- Closes the rear opening in a robot's base, and carries every connection from outside.
- Opening: 168 mm wide and 156 high, from 32 to 188 mm above the sole. Six M5 threads surround it, at 93 mm either side of the middle and at heights of 26, 109 and 192 mm.
- Two heavy-duty connectors: 35 × 65 mm cut-out, housing 43 × 93, four M3 screws at 32 × 83 mm.
- Battery case 66 × 82 mm: two M3 screws 72 mm apart, and a 13.8 mm lead spigot at its centre.
- Air union with an M14 thread.
- Circuit board 60 × 44 mm, on four M3 posts at 50 × 34 mm, inside.
- One M5 earth screw, which needs metal contact.
- Plugs are pushed and pulled by hand; indoor dust; 1,000 a year.

A flat plate does all of this, so I laser cut it from 4 mm S235, then drill and tap it. At 202 × 190 mm it overlaps the opening by at least 16 mm all round, enough for the six M5 screws and a band of sealing compound.

Four millimetres gives the M3 screws eight turns of thread, so connectors, battery case and board posts need no nuts behind. The M5 earth screw gets five turns and a nut.

The connectors stand side by side, 52 mm apart, which leaves 9 mm between their housings. The battery case fills the other side at the same height. Below them there is room for the air union, the earth screw and, on the inner face, the board close to the battery leads. A 14.2 mm hole passes the battery case's spigot.

The plate is tumbled to take off sharp edges and powder coated; the earth contact stays bare, and plugs keep the powder out of the fifteen threads.

The model, in CadQuery:

```python
"""Connector plate, drawn lying flat: x from the middle of the opening, y up from the base's sole, z = 0 on the outer face and z = 4 on the inner."""

import cadquery as cq

CLEARANCE = {3: 3.4, 4: 4.5, 5: 5.5, 6: 6.6, 8: 9, 10: 11, 12: 13.5, 16: 17.5}


def corners(x, y, about=(0, 0)):
    return [(about[0] + i * x, about[1] + j * y) for i, j in ((1, -1), (1, 1), (-1, 1), (-1, -1))]


def pair(offset, about=(0, 0)):
    return [(about[0] + side * offset[0], about[1] + side * offset[1]) for side in (-1, 1)]


CONNECTOR_PLATE, CONNECTOR_PLATE_AT, CONNECTOR_PLATE_T = (202, 190), (0, 109), 4
CONNECTOR_PLATE_SPOTS = [(y, z) for y in (-93, 93) for z in (26, 109, 192)]
SOCKET_SPOTS, SOCKET_CUTOUT, SOCKET_SCREWS = [(58, 140), (6, 140)], (35, 65), (16, 41.5)  # heavy-duty connectors, size 10B
BATTERY_AT, BATTERY_SCREWS = (-53, 140), (0, 36)
AIR_INLET_AT, EARTH_AT, BACKUP_BOARD_AT = (58, 60), (22, 50), (-44, 62)

SOCKET_SCREW_SPOTS = [spot for at in SOCKET_SPOTS for spot in corners(*SOCKET_SCREWS, at)]
BACKUP_BOARD_SPOTS = corners(25, 17, BACKUP_BOARD_AT)

cutouts = (
    cq.Workplane("XY")
    .pushPoints(SOCKET_SPOTS)
    .rect(*SOCKET_CUTOUT)
    .extrude(CONNECTOR_PLATE_T)
    .edges("|Z")
    .fillet(2)
)

result = (
    cq.Workplane("XY")
    .center(*CONNECTOR_PLATE_AT)
    .rect(*CONNECTOR_PLATE)
    .extrude(CONNECTOR_PLATE_T)
    .edges("|Z")
    .fillet(10)
    .cut(cutouts)
    .faces(">Z")
    .workplane(origin=(0, 0, 0))
    .pushPoints(CONNECTOR_PLATE_SPOTS)
    .hole(CLEARANCE[5])
    .pushPoints([AIR_INLET_AT, BATTERY_AT])
    .hole(14.2)
    # threads M3 and M5, right through the plate
    .pushPoints(SOCKET_SCREW_SPOTS + BACKUP_BOARD_SPOTS + pair(BATTERY_SCREWS, BATTERY_AT))
    .hole(3)
    .pushPoints([EARTH_AT])
    .hole(5)
)
```
